Front end of a 60 mm square servo motor: it bolts to the machine and holds the front bearing. Sizes run from the mounting face, z to the rear, y up.

- Machine: pilot 50 h7, 3 mm high; four 5.5 mm holes on a 70 mm circle at 45°. M5 heads, 8.5 mm across, sit on the rear side.
- Bearing: 35 mm outside, z = 4 to 15. Its ring slides and needs 0.4 mm free behind it. A wave washer, 34.5 mm across, presses on it from the cap, z = 2 to 4.
- Rotor, 26.2 mm across, enters from the front with the bearing on it and must not fall through.
- Bearing cap: 47.2 mm across, seats at z = 2; three M2 screws on a 41.5 mm circle, one at the top.
- Frame: seats at z = 12.5, bore 53 H7. M4 bolts at (-16, 26), (26, 16), (16, -26), (-26, -16) reach z = 5.5. A 3 mm pin at (16, 26) enters 6 mm.
- Winding starts at z = 17.
- 314 N across the bearing, 3.82 N m; about 110 °C.
- 20,000 a year.

The bearing must run true to the pilot, and the shape is full of steps and holes. I die-cast it in A380, then turn pilot, mounting face and bearing seat in one chucking, so that their alignment does not depend on a second clamping.

Four ears 6 mm thick take the mounting screws. Behind them the body is cut back along each corner, with a 4.75 mm radius round the screw, so an M5 head has 0.5 mm all round.

The bearing seat ends at z = 15.5, which leaves 0.5 mm of float. A lip with a 31 mm bore then stops the bearing's outer ring, while the 26.2 mm rotor passes. The lip ends at 16.5, clear of the winding.

A spigot of 52.97 mm, 2 mm long, centres the frame. Between spigot and bearing seat, three curved pockets are cored from the rear down to z = 5.5. They keep the walls even for casting and leave ribs for the cap's screws. The tie bolts get 8 mm of thread, of which 7 mm is used.

The model, in CadQuery:

```python
"""Front flange."""

import math
import cadquery as cq

SIZE, FLAT, EDGE_R, GROOVE_R = 60, 40, 2, 4.75  # a groove along each corner lets an M5 cap screw reach the flange
FRAME_AT = 12.5
FRONT_BORE = 53
SPIGOT_PLAY = 0.03
SPIGOT_L = 2
FRONT_SPIGOT_D = FRONT_BORE - SPIGOT_PLAY
DRAFT = 1
LEAD_IN = 0.3
EAR_X, EAR_Y = 16, 26  # the frame's bolts stand in one pinwheel; the opposed one, named after screws at the motor's rear, has the pin and three cored holes here
COVER_SCREWS = [(EAR_X, EAR_Y), (-EAR_Y, EAR_X), (-EAR_X, -EAR_Y), (EAR_Y, -EAR_X)]
TIE_BOLTS = [(-x, y) for x, y in COVER_SCREWS]
DOWEL, DOWEL_D, DOWEL_DEPTH = COVER_SCREWS[0], 3, 7  # a spring pin clocks the frame on the flange, and bites into its bare hole to earth the flange
PITCH = {2: 0.4, 3: 0.5, 4: 0.7, 5: 0.8}


def polar(r, angle):
    return r * math.cos(math.radians(angle)), r * math.sin(math.radians(angle))


def circle_of(r, count, start=0):
    return [polar(r, start + 360 * k / count) for k in range(count)]


EAR, FLANGE_R, BOLT_CIRCLE, MOUNT_HOLE = 6, 4, 70, 5.5
MOUNT_HOLES = circle_of(BOLT_CIRCLE / 2, 4, 45)
PILOT_D, PILOT_L, PILOT_BORE = 50, 3, 47.5
CAP_AT = 0.5
CAP_SCREWS = circle_of(20.75, 3, 90)
CAP_THREAD = 5.5
CAP_T = 1.5
RECESS_AT = CAP_AT + CAP_T  # the cap seats here, on liquid sealant
FRONT_BEARING, FRONT_BEARING_AT = (15, 35, 11, 21.4), 4  # 6202-2RS: bore, outside, width, inner ring. It slides in its seat
SEAT_END = FRONT_BEARING_AT + FRONT_BEARING[2]
FLOAT, LIP_D, LIP_T = 0.5, 31, 1  # a lip stops the rotor at assembly; in service the lengths stray by 0.3 and heat takes 0.1
LIP_AT = SEAT_END + FLOAT
FRONT_BOSS_END = LIP_AT + LIP_T
POCKET_R, POCKET_W, POCKET_SPAN, POCKET_AT, EAR_POCKET = 22.5, 4.6, 97, 5.5, 4.3
TIE_THREAD = 8


def half_section(points):
    """The (radius, z) outline of a round piece."""
    return cq.Workplane("XZ").polyline(points).close()


def turned(points):
    return half_section(points).revolve(360, (0, 0, 0), (0, 1, 0))


def body_section():
    """The square body with a groove along each corner."""
    inner = FLAT / 2 + 1
    return (
        cq.Sketch()
        .rect(SIZE, FLAT)
        .rect(FLAT, SIZE)
        .clean()
        .reset()
        .vertices(cq.selectors.BoxSelector((-inner, -inner, -1), (inner, inner, 1)))
        .fillet(GROOVE_R)
        .reset()
        .vertices("<X or >X or <Y or >Y")
        .fillet(EDGE_R)
        .reset()
    )


def drill_depth(size, thread):
    """The full-diameter depth of the hole under a blind thread."""
    return thread + 3 * PITCH[size]


def tapped(size, thread, places, z, way):
    """Blind tapped holes that start at z and run along way (1 or -1), each ending in its drill's point."""
    r, deep = (size - PITCH[size]) / 2, drill_depth(size, thread)
    steps = [(0, 0), (size / 2, 0), (size / 2, thread), (r, thread), (r, deep), (0, deep + r * math.tan(math.radians(20)))]
    hole = turned([(radius, z + way * depth) for radius, depth in steps]).val()
    return cq.Workplane("XY").pushPoints(places).eachpoint(lambda place: hole.moved(place))


def dowel_hole(z, way):
    """The blind hole for a spring pin."""
    r = DOWEL_D / 2
    hole = turned([(0, z), (r, z), (r, z + way * DOWEL_DEPTH), (0, z + way * (DOWEL_DEPTH + r * math.tan(math.radians(20))))])
    return hole.translate((*DOWEL, 0))


def arc_pocket(middle):
    """A cored pocket, an arc-shaped slot about the axis."""
    start, end = middle - POCKET_SPAN / 2, middle + POCKET_SPAN / 2
    inside, outside = POCKET_R - POCKET_W / 2, POCKET_R + POCKET_W / 2
    (start_x, start_y), (end_x, end_y) = polar(POCKET_R, start), polar(POCKET_R, end)
    start_dx, start_dy = polar(POCKET_W / 2, start - 90)
    end_dx, end_dy = polar(POCKET_W / 2, end + 90)
    return (
        cq.Workplane("XY", origin=(0, 0, FRAME_AT + SPIGOT_L))
        .moveTo(*polar(outside, start))
        .threePointArc(polar(outside, middle), polar(outside, end))
        .threePointArc((end_x + end_dx, end_y + end_dy), polar(inside, end))
        .threePointArc(polar(inside, middle), polar(inside, start))
        .threePointArc((start_x + start_dx, start_y + start_dy), polar(outside, start))
        .close()
        .extrude(POCKET_AT - FRAME_AT - SPIGOT_L, taper=3)
    )


pilot = cq.Workplane("XY").circle(PILOT_D / 2).extrude(-PILOT_L).faces("<Z").edges().chamfer(LEAD_IN)
bore = turned([
    (0, -PILOT_L),
    (PILOT_BORE / 2, -PILOT_L),
    (PILOT_BORE / 2, RECESS_AT),
    (FRONT_BEARING[1] / 2 + 0.5, RECESS_AT),
    (FRONT_BEARING[1] / 2, RECESS_AT + 0.5),
    (FRONT_BEARING[1] / 2, LIP_AT),
    (LIP_D / 2, LIP_AT),
    (LIP_D / 2, FRONT_BOSS_END),
    (0, FRONT_BOSS_END),
])
spigot = (
    cq.Workplane("XY", origin=(0, 0, FRAME_AT))
    .circle(FRONT_SPIGOT_D / 2)
    .extrude(SPIGOT_L)
    .faces(">Z")
    .edges()
    .chamfer(LEAD_IN)
)
boss = (
    turned([
        (0, FRAME_AT + SPIGOT_L),
        (POCKET_R - POCKET_W / 2 - 0.1, FRAME_AT + SPIGOT_L),
        (POCKET_R - POCKET_W / 2 - 0.3, FRONT_BOSS_END),
        (0, FRONT_BOSS_END),
    ])
    .faces(">Z")
    .edges()
    .fillet(0.8)
)

flange = (
    cq.Workplane("XY")
    .placeSketch(cq.Sketch().rect(SIZE, SIZE).vertices().fillet(FLANGE_R).reset())
    .extrude(EAR, taper=DRAFT)
)
body = cq.Workplane("XY").placeSketch(body_section()).extrude(FRAME_AT, taper=DRAFT)
flange = flange.union(body).union(pilot).union(spigot).union(boss).cut(bore)

for middle in (30, 150, 270):  # cored pockets between the screw ribs
    flange = flange.cut(arc_pocket(middle))
ear_pockets = (
    cq.Workplane("XY", origin=(0, 0, FRAME_AT))
    .pushPoints(COVER_SCREWS[1:])
    .circle(EAR_POCKET / 2)
    .extrude(POCKET_AT - FRAME_AT, taper=3)
)
flange = flange.cut(ear_pockets)
flange = flange.edges(
    cq.selectors.BoxSelector((-SIZE, -SIZE, POCKET_AT - 0.01), (SIZE, SIZE, POCKET_AT + 0.01))
).fillet(0.8)

flange = (
    flange.cut(cq.Workplane("XY").pushPoints(MOUNT_HOLES).circle(MOUNT_HOLE / 2).extrude(EAR))
    .cut(tapped(2, CAP_THREAD, CAP_SCREWS, RECESS_AT, 1))
    .cut(tapped(4, TIE_THREAD, TIE_BOLTS, FRAME_AT, -1))
    .cut(dowel_hole(FRAME_AT, -1))
)

result = flange
```
